Please draw the top cover of a blower cabinet, 650 × 680 mm outside. It carries the cooling fan, keeps both side doors shut at the top, and is lifted off for service.

Origin: centre of the cabinet's top, x across, y along. The cover rests on ledges along the two ends, with M5 nuts at x = ±250, y = ±326. The doors are in the long sides, flush with them, and their upper edges lie 27 mm below the top. On the +y end a switch box stands 5 mm off the wall, from x = −110 to 110, and rises 4 mm past the top; the feet behind it end 43 mm below the top.

The fan hangs underneath, centred at (−75, 15) above the blower. It has a 212 mm air opening and four M5 threads on a 236 circle at 45°. A wire finger guard lies on the cover over the opening, under the same four screws. Two bow handles, tapped M5 at 170 mm, and an M6 earth stud are also yours to place. Foam is glued beneath. Complete, it weighs about 9 kg. The hall is dusty; 60 a year.

A folded tray is stiff enough in 1.5 mm DC01, because its skirts stiffen all four edges. At 60 a year it is laser-cut and bent, with no tool.

The skirts stand 1.5 mm off the cabinet all round, so paint and bending errors don't jam it. Behind the switch box that leaves 2 mm outside the skirt. They are 40 high, top sheet included, and cover the doors' upper edges by 11.5 mm. That holds the doors with no latch, and lifting the cover frees them. The corners stay open, which saves welding.

The fan's 212 mm opening and its four holes sit at (−75, 15). The handles lie 135 mm either side of the fan's centre, so the fan's 1.7 kg hangs between the hands. The bare sheet is heavier, 6 kg, and puts the whole cover's centre of gravity about 60 mm to the +x side of the handles' middle. That is still between their ends, so they are gripped toward that side. The handles are screwed on from below. Four 5.5 mm holes meet the nuts in the ledges.

The earth stud is pressed into a 6 mm hole at (200, 240), away from the fan.

The part in build123d (millimetres):

```python
"""Lid. z = 0 is its upper face, 1.5 mm above the cabinet's top."""

import math
from build123d import *

CAB_W = 650
CAB_L = 680
SKIN = 1.5
LID_SKIRT = 40
LID_GAP = 1.5
LID_SCREW_X, LID_SCREW_IN = 250, 14
BLOWER_X = -75
FAN_Y = 15
FAN_D = 212
FAN_PCD = 236
BAIL_Y = 135
BAIL_L = 170
UP = (0, 0, 1)
DOWN = (0, 0, -1)
EAST = (1, 0, 0)
HIGH = (Align.CENTER, Align.CENTER, Align.MAX)
CUT = Mode.SUBTRACT
CLEAR = {4: 4.5, 5: 5.5, 6: 6.6, 8: 9, 10: 11, 12: 13.5, 16: 18}
STUD_D = 6


def sin(angle):
    return math.sin(math.radians(angle))


def cos(angle):
    return math.cos(math.radians(angle))


def radial(radius, angle, z=0):
    return (radius * cos(angle), radius * sin(angle), z)


def ring_of(diameter, count, start=0, z=0):
    return [radial(diameter / 2, start + 360 * k / count, z) for k in range(count)]


def corners(long, wide, z=0, x=0, y=0):
    return [(x + i * long / 2, y + j * wide / 2, z) for i in (-1, 1) for j in (-1, 1)]


def lifted(points, z):
    return [(x, y, z) for x, y, *_ in points]


def facing(point, normal=UP):
    """A place whose z points along the normal."""
    across = EAST if abs(Vector(normal).normalized().Z) > 0.99 else Vector(UP).cross(Vector(normal))
    return Plane(origin=point, x_dir=across, z_dir=normal).location


def flange(at, out, up, high, thick, radius):
    """Section of a bend and its leg; at lies on the sheet's outer face, where the bend begins."""
    with BuildSketch(Plane(origin=at, x_dir=out, z_dir=Vector(out).cross(Vector(up)))) as section:
        with Locations((0, radius + thick)):
            Circle(radius + thick)
            Circle(radius, mode=CUT)
        Rectangle(radius + thick, radius + thick, align=Align.MIN, mode=Mode.INTERSECT)
        with Locations((radius, radius + thick)):
            Rectangle(thick, high - radius - thick, align=Align.MIN)
    return section.sketch


def drill(d, depth, points, normal=UP):
    """Holes from points on a face whose outward normal is given."""
    with Locations(*[facing(p, normal) for p in points]):
        Cylinder(d / 2, depth, align=HIGH, mode=CUT)


EARTH_AT = (200, 240)
LID_SCREWS_AT = corners(2 * LID_SCREW_X, CAB_L - 2 * LID_SCREW_IN)
FAN_SCREWS_AT = [(BLOWER_X + x, FAN_Y + y, 0) for x, y, _ in ring_of(FAN_PCD, 4, 45)]
BAIL_SCREWS_AT = corners(BAIL_L, 2 * BAIL_Y, 0, BLOWER_X, FAN_Y)

wide, long = CAB_W + 2 * (LID_GAP - SKIN), CAB_L + 2 * (LID_GAP - SKIN)
with BuildPart() as lid:
    Box(wide, long, SKIN, align=HIGH)
    for side in (-1, 1):
        extrude(flange((side * wide / 2, 0, 0), (side, 0, 0), DOWN, LID_SKIRT, SKIN, SKIN), long / 2, both=True)
        extrude(flange((0, side * long / 2, 0), (0, side, 0), DOWN, LID_SKIRT, SKIN, SKIN), wide / 2, both=True)
    drill(FAN_D, SKIN, [(BLOWER_X, FAN_Y, 0)])
    drill(CLEAR[5], SKIN, LID_SCREWS_AT + FAN_SCREWS_AT + BAIL_SCREWS_AT)
    drill(STUD_D, SKIN, lifted([EARTH_AT], 0))

result = lid.part
```
